The frame of an overhead carrier has two arms of square hollow section, 80 × 80 mm with 3 mm walls and 6 mm outer corner radii, whose outer ends are open. This part closes one end for good against dust and damp in a factory hall; it carries no load, and the arm has its own vent hole for gas and pressure. The arm ends 472 mm from the carrier's centre line, nothing may reach beyond 550 mm, and 120 parts are needed each year.

With no load to carry, the joint settles everything. A cap as large as the tube would leave no ledge for a weld. At 78 × 78 mm it sits 1 mm inside the tube's outline all round, and its 5 mm corners keep that step even round the tube's 6 mm radii.

It is 3 mm thick, the same as the wall, so both sides of the weld heat alike. It brings the arm to 475 mm, well inside the limit.

S235 is enough here and welds easily. The blank is laser-cut, and the cap is painted together with the frame.

CAD program (FreeCAD, mm):

```python
"""Arm cap."""

import FreeCAD as App
import Part
from FreeCAD import Vector

ARM_SIDE = 80
ARM_END = 472
CAP_T = 3

half = ARM_SIDE / 2 - 1
radius = 5

cap = Part.makeBox(CAP_T, 2 * half, 2 * half, Vector(ARM_END, -half, -half))
corners = [
    e for e in cap.Edges
    if abs(e.CenterOfMass.y) > half - 0.01 and abs(e.CenterOfMass.z) > half - 0.01
]
cap = cap.makeFillet(radius, corners)

result = cap
Part.show(result)
```
